On the side of a motor frame, this part covers the lead exit and takes the power plug. From the frame's face and the plug's axis, a flat band 54 wide offers M3 threads at (±17.5, ±20) under a 1.5 mm nitrile gasket; the leads come out of a 20 x 9 window 15.5 to the rear, and an earth screw 6 high stands at (14.5, -8). The plug needs a 1 1/4-18 male thread on a shell with 16 mm free for its nut, and a 27 mm mouth 18.5 deep with a key 2.4 wide and 1 high toward the rear; the contact insert, 22.9 across and 5.5 long with an O-ring, goes in through that mouth with its leads on, and four 1.8 mm leads fold up beneath it. The shell may reach 65 high; it must be IP67 and carry earth, and 20,000 are needed a year.

A bought receptacle on a plain box would add a flange, screws and a seal, so shell and box are one die-casting in A380. Thread, insert seat and groove are turned in one chucking and share an axis.

The foot is 44 x 54.5 mm, inside the flat band, with 2.5 mm walls and 1° of draft. With the gasket squeezed to 1.2 mm, the shell ends 51 mm above the frame. The thread is 13.8 mm long, with a 2.2 mm relief where the tool runs out.

The plug's key is slimmer at the rim than at the mouth's floor. If it were 2.4 mm wide at the rim, 1° of draft over 18.5 mm would widen it to 3.05 mm at the floor and bring its crest 0.32 mm too far in, so the plug could jam before it is home. The key is therefore 1.75 mm wide at the rim, with its crest 12.82 mm from the axis, and grows to 2.4 x 1 mm at the floor.

Everything for the insert opens toward the mouth: a 24 mm bore with a snap-ring groove, then an 18° cone that squeezes the O-ring into the 23 mm seat. A shoulder takes the plug's push and a flat stops rotation. Some 22 mm stay free below for the loops of lead.

Long M3 screws pass through corner posts outside the gasket's seal line. Bare pads beside them set the squeeze and carry earth, and a cast bead sinks into the rubber.

The model, in build123d:

```python
"""Connector box. z counts outward from its foot, 1.2 above the frame's face, along the plug's axis; -y is toward the motor's rear."""

import math
from build123d import *

SQUARE = 130
POWER_TOP = 116
LEAD_IN = 0.5  # height of the chamfer at the mouth of the snap ring's bore
CLEAR = {2: 2.4, 2.5: 2.9, 3: 3.4, 4: 4.5, 5: 5.5}  # clearance holes
GASKET_GAP = 1.2
BEAD_H, BEAD_FROM, BEAD_W = 0.3, 0.6, 1  # a cast bead sinks 0.6 into the gasket: more than sheet, pads and face can stray together
CORE_DRAFT = 3
BOX_W, BOX_FRONT, BOX_REAR, BOX_TOP, BOX_KNEE, BOX_R, BOX_WALL, BOX_DRAFT = 44, 30, 24.5, 100, 20, 2.5, 2.5, 1
BOX_BASE = SQUARE / 2 + GASKET_GAP
BOX_H, SHELL_TOP = BOX_TOP - BOX_BASE, POWER_TOP - BOX_BASE
BOX_SCREWS = [(x, y) for x in (-17.5, 17.5) for y in (-20, 20)]
BOX_POST_W = 4.8
BOX_HOLE_FOOT = 5
BOX_NOTCH_W = 4
SHELL_D = 31.75
SHELL_BORE = 27
SHELL_DEEP = 18.5
SHELL_RELIEF_D, SHELL_RELIEF_W, SHELL_KEY_W, SHELL_KEY_H = 29.8, 2.2, 2.4, 1  # the relief lets the threading tool run out
THREAD_END = BOX_H + SHELL_RELIEF_W
INSERT_D = 23
INSERT_L = 5.5
INSERT_NOSE_L = 2.5
INSERT_TAIL_D = 19
INSERT_FLAT = 8.5
INSERT_TOP = SHELL_TOP - SHELL_DEEP - INSERT_NOSE_L
SNAP_BORE = 24
SNAP_GROOVE_D = 25
SNAP_GROOVE_W = 1.3
RING_LEAD_IN, RING_LEAD_IN_R = 18, 1  # ISO 3601-2: the insert's O-ring passes the snap ring's bore and groove free, and a cone of this angle squeezes it
SOCKET_BOSS_H = INSERT_TOP - INSERT_L - 2
GASKET_WEB = 3.1
BORE_DRAFT = 1.6


def lean(height, degrees):
    return height * math.tan(math.radians(degrees))


def outline(*corners, plane=Plane.XY):
    """A face through corners (x, y), or (x, y, radius) where one is rounded."""
    with BuildSketch(plane) as sketch:
        with BuildLine():
            Polyline(*[c[:2] for c in corners], close=True)
        make_face()
        for x, y, radius in (c for c in corners if len(c) > 2):
            fillet(sketch.vertices().sort_by_distance((x, y, 0))[0], radius)
    return sketch.sketch


def half_section(*corners):
    """Corners (radius, z) of a round piece."""
    return outline(*corners, plane=Plane.XZ)


def drafted(sketch, amount, degrees):
    """A level sketch extruded along z, with sides that lean in by that angle (out, if it is negative)."""
    foot = Plane((0, 0, sketch.vertices()[0].Z), z_dir=(0, 0, math.copysign(1, amount)))
    prisms = [Solid.extrude(face, (0, 0, amount)) for face in sketch.faces()]
    return [prism.draft(prism.faces().filter_by(Plane.XY, reverse=True), foot, degrees) for prism in prisms]


def beside_screws(screws, start, width):
    """Strips that run from each screw (x, y, heading) out past the rim: the pads under a cover."""
    with BuildSketch() as strips:
        with Locations(*[Location((x, y), heading) for x, y, heading in screws]), Locations((start, 0)):
            Rectangle(10, width, align=(Align.MIN, Align.CENTER))
    return strips.sketch


def sealing_bead(window):
    """Runs all round a gasket's window."""
    outer, inner = [offset(window, amount, mode=Mode.PRIVATE) for amount in (BEAD_FROM + BEAD_W, BEAD_FROM)]
    return outer - inner


def box_screws():
    return [(x, y, 0 if x > 0 else 180) for x, y in BOX_SCREWS]


def box_outline(inset):
    with BuildSketch() as section:
        with Locations((0, inset - BOX_REAR)):
            RectangleRounded(BOX_W - 2 * inset, BOX_FRONT + BOX_REAR - 2 * inset, max(BOX_R - inset, 1), align=(Align.CENTER, Align.MIN))
    return section.sketch


def box_body(inset, height, degrees):
    """A block with draft and round corners, whose front wall slopes up to a knee."""
    wall = lambda z: BOX_REAR - inset - lean(z, degrees)
    with BuildPart() as body:
        extrude(outline((-wall(0), 0), (BOX_FRONT - inset, 0), (wall(BOX_KNEE), BOX_KNEE, 20), (wall(height), height), (-wall(height), height), plane=Plane.YZ), amount=BOX_W / 2 - inset, both=True)
        draft(body.faces().filter_by(Plane.YZ), Plane.XY, degrees)
        fillet(body.edges().filter_by(lambda edge: edge.bounding_box().size.Z > 1), max(BOX_R - inset, 1))
    return body.part


def shell_corners():
    """The threaded shell, from its rim down to the box. The plug's own ring seals on the rim."""
    r, relief = SHELL_D / 2, SHELL_RELIEF_D / 2
    return [(r - 0.9, SHELL_TOP), (r, SHELL_TOP - 0.9), (r, THREAD_END), (relief, THREAD_END), (relief, BOX_H)]


def insert_seat_corners():
    """From the floor of the plug's mouth: the snap ring's bore, the O-ring's lead-in with its rounded end, and the seat."""
    bore, seat, floor = SNAP_BORE / 2, INSERT_D / 2, SHELL_TOP - SHELL_DEEP
    cone = lean(bore - seat, 90 - RING_LEAD_IN)
    return [(bore + lean(LEAD_IN, RING_LEAD_IN), floor), (bore, floor - LEAD_IN), (bore, INSERT_TOP), (seat, INSERT_TOP - cone, RING_LEAD_IN_R), (seat, INSERT_TOP - INSERT_L)]


def insert_tail(play=0):
    with BuildSketch() as tail:
        Circle(INSERT_TAIL_D / 2 + play)
        with Locations((0, -INSERT_FLAT - play)):
            Rectangle(INSERT_D, INSERT_D, align=(Align.CENTER, Align.MAX), mode=Mode.SUBTRACT)
    return tail.sketch


def box_window():
    rim = BOX_NOTCH_W / 2 + GASKET_WEB
    with BuildSketch() as window:
        add(box_outline(BOX_WALL + 0.2))
        with Locations(*[(x + math.copysign(10 - rim, x), y + math.copysign(10 - rim, y)) for x, y in BOX_SCREWS]):
            RectangleRounded(20, 20, rim, mode=Mode.SUBTRACT)
    return window.sketch


roof, floor, bead = BOX_H - BOX_WALL, SHELL_TOP - SHELL_DEEP, sealing_bead(box_window())
with BuildPart() as room:
    add(box_body(BOX_WALL, roof, BORE_DRAFT + 0.2))
    with BuildSketch(mode=Mode.PRIVATE) as posts:
        with Locations(*[(x + math.copysign(10 - BOX_POST_W, x), y + math.copysign(10 - BOX_POST_W, y)) for x, y in BOX_SCREWS]):
            RectangleRounded(20, 20, BOX_POST_W)
    add(drafted(posts.sketch, roof, -BORE_DRAFT - 0.2), mode=Mode.SUBTRACT)
    with Locations((0, 0, SOCKET_BOSS_H)):
        Cone(SHELL_D / 2 - 0.5, SHELL_D / 2, roof - SOCKET_BOSS_H, align=(Align.CENTER, Align.CENTER, Align.MIN), mode=Mode.SUBTRACT)
with BuildPart() as box:
    add(box_body(0, BOX_H, BOX_DRAFT))
    fillet(box.edges().group_by(Axis.Z)[-1], 0.8)
    add(room.part, mode=Mode.SUBTRACT)
    revolve(half_section((0, SHELL_TOP), *shell_corners(), (0, BOX_H)), Axis.Z)
    # the plug's mouth with its polarising key, which the draft brings to full size at the floor
    growth = lean(SHELL_DEEP, 1)
    with BuildSketch(Plane.XY.offset(SHELL_TOP), mode=Mode.PRIVATE) as mouth:
        Circle(SHELL_BORE / 2 + growth)
        with Locations((0, -SHELL_BORE / 2 - growth)):
            Rectangle(SHELL_KEY_W - 2 * growth, 2 * SHELL_KEY_H, mode=Mode.SUBTRACT)
    add(drafted(mouth.sketch, -SHELL_DEEP, 1), mode=Mode.SUBTRACT)
    # seat of the contact insert: a shoulder takes the plug's push, a flat clocks it and a snap ring holds it
    add(drafted(insert_tail(0.25).moved(Location((0, 0, SOCKET_BOSS_H))), INSERT_TOP - INSERT_L - SOCKET_BOSS_H, CORE_DRAFT), mode=Mode.SUBTRACT)
    revolve(half_section((0, floor), *insert_seat_corners(), (0, INSERT_TOP - INSERT_L)), Axis.Z, mode=Mode.SUBTRACT)
    with Locations((0, 0, INSERT_TOP)):
        Cylinder(SNAP_GROOVE_D / 2, SNAP_GROOVE_W, align=(Align.CENTER, Align.CENTER, Align.MIN), mode=Mode.SUBTRACT)
    with Locations(*BOX_SCREWS):
        Cone(BOX_HOLE_FOOT / 2, CLEAR[3] / 2, BOX_H, align=(Align.CENTER, Align.CENTER, Align.MIN), mode=Mode.SUBTRACT)
    # bare pads stop the gasket's squeeze and earth the box
    with BuildSketch():
        add(beside_screws(box_screws(), BOX_HOLE_FOOT / 2 + 0.1, BOX_NOTCH_W - 0.4))
        add(box_outline(0.1), mode=Mode.INTERSECT)
    extrude(amount=-GASKET_GAP)
    extrude(bead, amount=BEAD_H, dir=(0, 0, -1))

result = box.part
```
